This part seats the lower spring on the sliding stem of a suction pad and must stop the stem before the spring's coils close. Heights count from the spring's lower end, z = 0, where the stem's 17.9 mm shank ends in a shoulder above an M16 thread. A ball head with a 22 mm neck screws up against the part from below. The spring is 33 mm outside and 25 mm inside, 57 mm long at rest and 44 mm when closed. A bronze bush with a 34 mm face stands at z = 57. The stem needs at least 4 mm of upward travel. Below, a flat hub 60 mm across, with its top at z = -8, rocks 12° about z = -24. At worst the whole 140 kg lifter lands on one pad. Make 1,600 a year.

Spring seat and stop are one turned piece, a flange with a long sleeve inside the spring.

The sleeve is 51 mm long. It meets the bush after 6 mm of travel, while the spring is still 7 mm from closing. At 23 mm outside it clears the coils by 1 mm all round, and its 18 mm bore slides over the shank. The whole lifter on one pad gives 1,373 N / 161 mm² = 8.5 MPa in the sleeve, so a free-cutting steel is enough and suits the deep bore.

The flange is 34 mm across, to carry the 33 mm spring, and 4 mm thick. Its 16.5 mm hole passes the thread but not the shank, so the ball head clamps the cup against the shoulder.

At 12° the hub would pass a square lower edge with only 0.03 mm to spare. A 1.5 mm chamfer raises that to 0.34 mm. A 0.5 mm lead-in at the mouth helps the cup onto the stem. Zinc protects it.

CAD program (OpenSCAD, mm):

```openscad
// Spring cup.

$fn = 96;

LEAD_IN = 0.5;
STEM_BORE = 18;
CUP_D = 34;
CUP_FLANGE = 4;
CUP_CHAMFER = 1.5;
CUP_SLEEVE_D = 23;
CUP_SLEEVE = 51;
CUP_HOLE = 16.5;

module cup_outline(sleeve) {
    r = CUP_SLEEVE_D / 2;
    polygon([
        [r - 0.5, sleeve],
        [r, sleeve - 0.5],
        [r, 0],
        [CUP_D / 2, 0],
        [CUP_D / 2, CUP_CHAMFER - CUP_FLANGE],
        [CUP_D / 2 - CUP_CHAMFER, -CUP_FLANGE],
        [CUP_HOLE / 2, -CUP_FLANGE],
        [CUP_HOLE / 2, 0],
        [STEM_BORE / 2, 0],
        [STEM_BORE / 2, sleeve - LEAD_IN],
        [STEM_BORE / 2 + LEAD_IN, sleeve]
    ]);
}

module cup() {
    rotate_extrude()
        cup_outline(CUP_SLEEVE);
}

cup();
```
